- A white trim ring round the base of a restaurant robot, between skirt and lower shell. It also backs the skirt when someone's foot or a trolley pushes it.
- Datum: the base's vertical axis, heights from the floor.
- Skirt below: its upper edge is at z = 80, between radii 253.9 and 257, and leans outward 12 mm in 50.
- Shell above: a shoulder at z = 113 out to radius 259. Under it a sleeve of radius 255.2 to 255.7 with six ribs out to about 257; the sleeve starts at z = 97.
- It goes on from below, over a chassis plate of radius 243 with cables at its edge.
- Push on the skirt: 250 N.
- Mopped floors, kicks, cleaning agents.
- 1,500 a year.

Skirt and shell already meet this ring from below and above, so it needs no screws: they trap it between z = 80 and 113. The six ribs on the shell's sleeve centre it in its bore.

It is an ABS moulding with a 3 mm wall, 260 mm in radius at the bottom and 0.6 mm more at the top for 1 degree of draft. That puts it just proud of its neighbours. The lower edge is rounded to 2.5 mm.

At the foot a 3 mm floor runs inward to a radius of about 250.7, well clear of the plate and its cables. From it a lip hangs 4 mm down inside the skirt's edge, with a gap of 0.6 mm. When the skirt is pushed in, its edge meets the lip, and the closed ring shares the load. The lip's outside follows the skirt's slope, so it is 2.7 mm thick at the root and 1.9 at the tip. The floor's bore leans 3 degrees where the mould halves shut.

CAD program (build123d, mm):

```python
"""Band."""

import math
from build123d import *

WALL = 3
DRAFT = 1
LEAN = math.tan(math.radians(DRAFT))
SHUT_OFF = 3  # the draft of an edge at which a mould's halves shut on each other
BASE_R = 260
SKIRT_Z = 30
BAND_Z = 80
SHELL_Z = 113
SKIRT_R, SKIRT_T = (245, 257), WALL + 0.1  # at its lower and upper edge; its leaning wall, measured level
BAND_BORE_R, BAND_LIP, BAND_LIP_GAP = 250.4, 4, 0.6  # the band's lip backs the skirt's upper edge


def tan(degrees):
    return math.tan(math.radians(degrees))


def outline(plane, corners):
    """A polygon; a third number rounds that corner."""
    with BuildSketch(plane) as sketch:
        Polygon(*[c[:2] for c in corners], align=None)
        for u, v, radius in (c for c in corners if len(c) == 3):
            fillet(sketch.vertices().sort_by_distance((u, v, 0))[0], radius)
    return sketch.sketch


SKIRT_SLOPE = (SKIRT_R[1] - SKIRT_R[0]) / (BAND_Z - SKIRT_Z)

low, high = BASE_R, BASE_R + (SHELL_Z - BAND_Z) * LEAN
lip, tip = SKIRT_R[1] - SKIRT_T - BAND_LIP_GAP, BAND_Z - BAND_LIP
with BuildPart() as band:
    revolve(outline(Plane.XZ, [(BAND_BORE_R, tip), (lip - BAND_LIP * SKIRT_SLOPE, tip), (lip, BAND_Z), (low, BAND_Z, 2.5), (high, SHELL_Z), (high - WALL, SHELL_Z),
                               (low - WALL, BAND_Z + WALL), (BAND_BORE_R + (BAND_LIP + WALL) * tan(SHUT_OFF), BAND_Z + WALL)]), Axis.Z)

result = band.part
```
